After switching off, the user of a turbomolecular pump lets air in through a screw in the housing's side. Distances are from the port's seat, which is 71 mm from the pump's axis.
- By hand, without tools. It must not let the pressure in a 5 l chamber rise faster than 20 mbar/s.
- Port: M8 x 1.25 thread from 1.5 to 12.5 mm below the seat, open to the vacuum at its inner end.
- O-ring 8 x 2 mm, in a step 13.2 mm across and 1.52 mm deep.
- The seat is the floor of a spot face 17 mm across and up to 1 mm deep. Air has to get in round the screw.
- Shut, it must hold high vacuum and stop firmly.
- No part further than 100 mm from the pump's axis.
- One a pump, 1,500 a year.

Venting speed should not depend on how far someone turns a knob, so a fixed hole sets it. A 0.8 mm cross hole in the neck leads to a 2 mm hole out through the tip. Ideal flow is 0.5 mm² x 0.2 l/s per mm² = 0.1 l/s at atmosphere, or 100/5 = 20 mbar/s. That is right at the limit. A real hole passes less, but the loose thread leaks a little, so it must be tested. Taken right out, the screw leaves an open M8 hole, about 70 times the throttle's area and far too fast. Nothing stops it from coming out after six to seven turns, so the knob's end is laser-marked OPEN 1 TURN ONLY, in three lines of letters 2.5 mm high. The manual's writer is asked to repeat this and to add: take the screw out only at atmospheric pressure. This only warns: someone who ignores it can still vent the chamber far too fast.

The shoulder is 15.4 mm across. Shut, it stops on the metal round the O-ring and squeezes the ring by 24%. One turn lifts it 1.25 mm, while the ring stands 0.48 mm proud, and air enters through the 0.8 mm gap round the shoulder.

The knob is 16 mm across and ends 86.5 mm from the axis. The screw is turned from 304 stainless, which stands handling without a coating.

The model, in OpenSCAD:

```openscad
// Vent screw. Air passes the lifted O-ring, enters the neck by a throttle and leaves by the tip: ideally 100 mbar l/s, or 20 mbar/s with a 5 l chamber.

$fn = 96;

LEAD = 0.8;
PITCH = 1.25;
VENT_M = 8;
KNOB_D = 16;
KNOB_L = 15.5;
KNOB_NECK = 15.4;
KNOB_NECK_L = 5;
VENT_THREAD = 10;
VENT_RELIEF = 2.5;
VENT_WAY = 2;
THROTTLE = 0.8;
eps = 0.01;

// Diameter of the groove that a thread runs out into
relief = VENT_M - 1.5 * PITCH;

// The knob's diamond knurl is rolled on the lathe and drawn plain
// Its end is laser-marked OPEN 1 TURN ONLY, which has no depth and is not drawn
module body() {
    rotate_extrude()
        polygon([
            [0, -VENT_THREAD],
            [VENT_M / 2 - LEAD, -VENT_THREAD],
            [VENT_M / 2, -VENT_THREAD + LEAD],
            [VENT_M / 2, -VENT_RELIEF],
            [relief / 2, -VENT_RELIEF],
            [relief / 2, 0],
            [KNOB_NECK / 2, 0],
            [KNOB_NECK / 2, KNOB_NECK_L],
            [KNOB_D / 2, KNOB_NECK_L],
            [KNOB_D / 2, KNOB_L - LEAD],
            [KNOB_D / 2 - LEAD, KNOB_L],
            [0, KNOB_L]
        ]);
}

module screw() {
    difference() {
        body();

        // Vent way, up from the tip
        translate([0, 0, -VENT_THREAD - eps])
            cylinder(d = VENT_WAY, h = VENT_THREAD + eps);

        // Throttle, from the relief groove into the vent way
        translate([0, 0, -VENT_RELIEF / 2])
            rotate([0, 90, 0])
                cylinder(d = THROTTLE, h = VENT_M / 2);
    }
}

screw();
```
